Each of 40,000 toy battery boxes a year needs one piece that collects current, up to 1.5 A, from the plus pole of the last AA cell and passes it to a soldered wire, 0.9 mm over its insulation, beneath the cell bay. It slides from above into a slot that narrows from 7.8 x 0.6 mm at its top to 7.5 x 0.35 mm at its bottom, behind ribs that leave the middle 6 mm open; from the bay's floor, the cell's axis lies 7.15 mm up, the ribs end 12.6 mm up and the wall behind them 12.9 mm up, and an opening 3.2 mm wide, reaching 1.4 mm out from that wall, leads down through 1.1 mm of plastic to a space that ends 2.7 mm below the floor. A spring at the cell's other end provides the contact pressure, and the surface must take solder and resist damp indoor air.

The ribs already hold the piece and the spring sits elsewhere, so a flat stamping without a single bend is enough.

- **Plate:** 7.6 x 12.8 mm, which fills the slot from floor to top and puts metal behind the pole wherever the cell settles. Corners of 0.8 mm help it into the slot.
- **Thickness:** 0.4 mm. The slot is wider than this at its top and slightly narrower at its bottom, so the plate slides in easily and is then gripped.
- **Tab:** 2.6 mm wide, reaching 2.6 mm down through the floor. Its 1 mm eye is centred 1.6 mm down, so it stands clear below the plastic and the wire's end can be soldered into it. That is done before the contact goes in, away from the plastic. The wire enters the eye from the cell's side, and wire and solder must end flush at the back, which slides down along the wall. On the cell's side the opening leaves 1.4 - 0.4 = 1 mm ahead of the tab: a wire standing square out of the eye would catch, so its bared strands are bent down close along the tab. Then the 0.9 mm wire passes, and the joint may stand no prouder than 1 mm. Once through, the wire is bent forward under the floor.
- **Material:** DC01 steel. Over a path of about 9 mm it loses only some 1 mV at 1.5 A, so a costlier copper alloy would gain nothing. Nickel plating keeps off rust and takes solder.

The part in CadQuery (millimetres):

```python
"""End contact."""

import cadquery as cq

CONTACT_T, CONTACT_W, CONTACT_H, CONTACT_TAB = 0.4, 7.6, 12.8, (2.6, 2.6)
CONTACT_R, CONTACT_EYE_D, CONTACT_EYE = 0.8, 1, (0, 1 - CONTACT_TAB[1])  # the eye stands clear of the body's underside


def make_end_contact():
    """y = 0 stands on the bay's floor."""
    t, drop = CONTACT_TAB
    tab = (
        cq.Workplane("XY")
        .center(0, -drop / 2)
        .rect(t, drop)
        .extrude(CONTACT_T)
        .cut(cq.Workplane("XY").center(*CONTACT_EYE).circle(CONTACT_EYE_D / 2).extrude(CONTACT_T))
    )
    tab_root = cq.selectors.BoxSelector((-t / 2 - 0.1, -0.1, -0.1), (t / 2 + 0.1, 0.1, CONTACT_T + 0.1))
    return (
        cq.Workplane("XY")
        .center(0, CONTACT_H / 2)
        .rect(CONTACT_W, CONTACT_H)
        .extrude(CONTACT_T)
        .union(tab)
        .edges("|Z").edges(tab_root).fillet(0.3)
        .edges("|Z").edges("<Y").fillet(0.6)
        .edges("|Z and (<X or >X)").fillet(CONTACT_R)
    )


result = make_end_contact()
```
